This part holds the upright 15 mm spindle of a door-lock jig and joins two sliders, one each side, whose flat seats are 47 mm long along the travel and 27 mm wide. Taking the seats as datum height and the spindle as centre, an M6 lever stud with a 25 mm washer screws down into each slider anywhere from 50.5 to 83 mm out, depending on the door, and must lock at any point; the spindle runs in a 26 x 16 mm needle bearing with a 26 x 7 mm seal beneath it, and above in a bearing with a 24 x 14 mm ring under a 29.2 mm cap, whose top may stand up to 110 mm high. The user's push makes a 30 N m couple on the spindle, the feed presses down with 150 N, withdrawing the spindle drags upward with about 20 N, and 5,000 are needed a year.

A tall column on a cross plate does both jobs. The column is 94 mm high, which puts the bearing centres about 69 mm apart, so the 30 N m couple loads each with 435 N.

The plate is 190 x 48 x 9 mm. A slot at each end lets the stud sit from 36 to 84 mm out, more than the doors ask. Below, it is cored 5.5 mm deep, which leaves rims and a spine round each slot to rest on the sliders, and a ring round the bore.

It is die-cast A380, painted except in the seats. The cored bore tapers, and its middle holds grease. Both bearing seats are machined 0.025 mm under size, because the press fit alone keeps the upper bearing in when the spindle is pulled up, and the lower one when it slides down. The lower bearing stops against a step; the upper one's cap rests in a 3 mm recess and passes the feed into the column.

The column flares at its foot, and a buttress on each side fades out below 70 mm.

The part in FreeCAD (millimetres):

```python
"""Tower."""

import math

import FreeCAD as App
import Part
from FreeCAD import Vector

TOWER_GRIP = 0.025  # both bearing seats are bored H6 this much under (an N6 fit), since the press alone holds the bearings
DRAFT = 1.5
PLATE_L, PLATE_W, PLATE_T = 190, 48, 9
SLOT_Y, SLOT_L, SLOT_W, RECESS_L, RECESS_W, RECESS = 60, 54, 6.6, 64, 9.5, 0.8
TOWER_H, TOWER_TOP_D, TOWER_BASE_D, FOOT_D, FOOT_H = 94, 38, 40, 46, 4
RIB_X, RIB_Y, RIB_H = 22.5, 15, 70  # a buttress fades into each side of the column
RIM, SPINE, HUB_RING_D, UNDER_POCKET = 4, 14, 32.5, 5.5  # plate cored from below
NEEDLE_D, NEEDLE_L, SEAL_L = 26, 16, 7  # needle bearing NKS15 in the foot; under it a shaft seal, lip outward, wipes the spindle
THRUST_SEAT = 3
THRUST_RING_D = 24
THRUST_RECESS_D, BORE_D, CORED_L, BORE_DRAFT = 29.5, 25.5, 50, 0.8  # room round the cap, and the cored grease room between the bearings


def outline(arcs, inset, z):
    """Closed wire of arcs (x, y, radius, start, end) and the lines between them, moved inward by inset."""
    corners = []
    for x, y, radius, start, end in arcs:
        r = radius - inset if end > start else radius + inset
        angles = [math.radians(a) for a in (start, (start + end) / 2, end)]
        corners.append([Vector(x + r * math.cos(a), y + r * math.sin(a), z) for a in angles])
    edges = []
    for corner, following in zip(corners, corners[1:] + corners[:1]):
        edges.append(Part.Arc(*corner).toShape())
        if corner[-1].distanceToPoint(following[0]) > 1e-6:
            edges.append(Part.makeLine(corner[-1], following[0]))
    return Part.Wire(edges)


def drafted(arcs, z, height, taper):
    """Solid from an outline at z, narrowing by taper degrees along height."""
    inset = abs(height) * math.tan(math.radians(taper))
    return Part.makeLoft([outline(arcs, 0, z), outline(arcs, inset, z + height)], True, True)


def slot_arcs(length, width, y=0):
    """Arcs of a round-ended slot along Y."""
    reach = (length - width) / 2
    return [(0, y + reach, width / 2, 0, 180), (0, y - reach, width / 2, 180, 360)]


def fillet_top(solid, radius):
    top = max(solid.Faces, key=lambda face: face.CenterOfMass.z)
    return solid.makeFillet(radius, top.Edges)


plate = fillet_top(drafted(slot_arcs(PLATE_L, PLATE_W), 0, PLATE_T, DRAFT), 0.7)

foot = Vector(FOOT_D / 2, 0, PLATE_T)
neck = Vector(TOWER_BASE_D / 2, 0, PLATE_T + FOOT_H)
shoulder = Vector(TOWER_TOP_D / 2, 0, TOWER_H)
neck_r = 5
to_foot = (foot - neck).normalize()
to_shoulder = (shoulder - neck).normalize()
half_turn = (math.pi - to_foot.getAngle(to_shoulder)) / 2
neck_start = neck + to_foot * (neck_r * math.tan(half_turn))
neck_end = neck + to_shoulder * (neck_r * math.tan(half_turn))
neck_middle = neck + (to_foot + to_shoulder).normalize() * (neck_r / math.cos(half_turn) - neck_r)
column_profile = Part.Wire([
    Part.makeLine(Vector(0, 0, PLATE_T), foot),
    Part.makeLine(foot, neck_start),
    Part.Arc(neck_start, neck_middle, neck_end).toShape(),
    Part.makeLine(neck_end, shoulder),
    Part.makeLine(shoulder, Vector(0, 0, TOWER_H)),
    Part.makeLine(Vector(0, 0, TOWER_H), Vector(0, 0, PLATE_T)),
])
column = Part.Face(column_profile).revolve(Vector(0, 0, 0), Vector(0, 0, 1), 360)

top_reach = TOWER_TOP_D / 2
ribs = Part.makeLoft([
    Part.Wire([Part.Ellipse(Vector(0, 0, PLATE_T), RIB_X, RIB_Y).toShape()]),
    Part.Wire([Part.Ellipse(Vector(0, 0, RIB_H), top_reach, RIB_Y * top_reach / RIB_X).toShape()]),
], True)

corner_r = 1.6
wall = PLATE_W / 2 - RIM
end_y = (PLATE_L - PLATE_W) / 2
spine_x = SPINE / 2
spine_y = SLOT_Y - SLOT_L / 2 - RIM
hub_r = HUB_RING_D / 2
web = RIM / 2 + corner_r  # corner centres along the cross ribs
hub_reach = math.sqrt((hub_r + corner_r) ** 2 - web ** 2)
hub_angle = math.degrees(math.atan2(web, hub_reach))
tip_reach = math.sqrt((wall - corner_r) ** 2 - (spine_x + corner_r) ** 2)
tip_angle = math.degrees(math.atan2(tip_reach, spine_x + corner_r))
quarter = [
    (0, end_y, wall, 0, tip_angle),
    (spine_x + corner_r, end_y + tip_reach, corner_r, tip_angle, 180),
    (spine_x - corner_r, spine_y + corner_r, corner_r, 0, -90),
    (web, spine_y - corner_r, corner_r, 90, 180),
    (web, hub_reach, corner_r, 180, 270 - hub_angle),
    (0, 0, hub_r, 90 - hub_angle, hub_angle),
    (hub_reach, web, corner_r, 180 + hub_angle, 270),
    (wall - corner_r, web, corner_r, 270, 360),
]
pocket = fillet_top(drafted(quarter, 0, UNDER_POCKET, 4), 0.8)
pockets = [pocket, pocket.mirror(Vector(0, 0, 0), Vector(0, 1, 0))]
pockets += [p.mirror(Vector(0, 0, 0), Vector(1, 0, 0)) for p in pockets]

slot_r = 2
slot_x, slot_y = SLOT_W / 2 - slot_r, SLOT_L / 2 - slot_r
slots = []
recesses = []
for y in (-SLOT_Y, SLOT_Y):
    slot_profile = [
        (slot_x, y + slot_y, slot_r, 0, 90),
        (-slot_x, y + slot_y, slot_r, 90, 180),
        (-slot_x, y - slot_y, slot_r, 180, 270),
        (slot_x, y - slot_y, slot_r, 270, 360),
    ]
    slots.append(drafted(slot_profile, 0, PLATE_T, -3.5))
    recesses.append(drafted(slot_arcs(RECESS_L, RECESS_W, y), PLATE_T, -RECESS, 15))

cored_bore = Part.makeCone(BORE_D / 2, BORE_D / 2 - CORED_L * math.tan(math.radians(BORE_DRAFT)), CORED_L)
needle_seat = Part.makeCylinder((NEEDLE_D - TOWER_GRIP) / 2, SEAL_L + NEEDLE_L)
thrust_bore = Part.makeCylinder((THRUST_RING_D - TOWER_GRIP) / 2, TOWER_H)
thrust_recess = Part.makeCylinder(THRUST_RECESS_D / 2, THRUST_SEAT, Vector(0, 0, TOWER_H - THRUST_SEAT))

tower = plate.fuse(column).removeSplitter().fuse(ribs)
for tool in pockets + slots + recesses + [cored_bore, needle_seat, thrust_bore, thrust_recess]:
    tower = tower.cut(tool)

result = tower
Part.show(result)
```
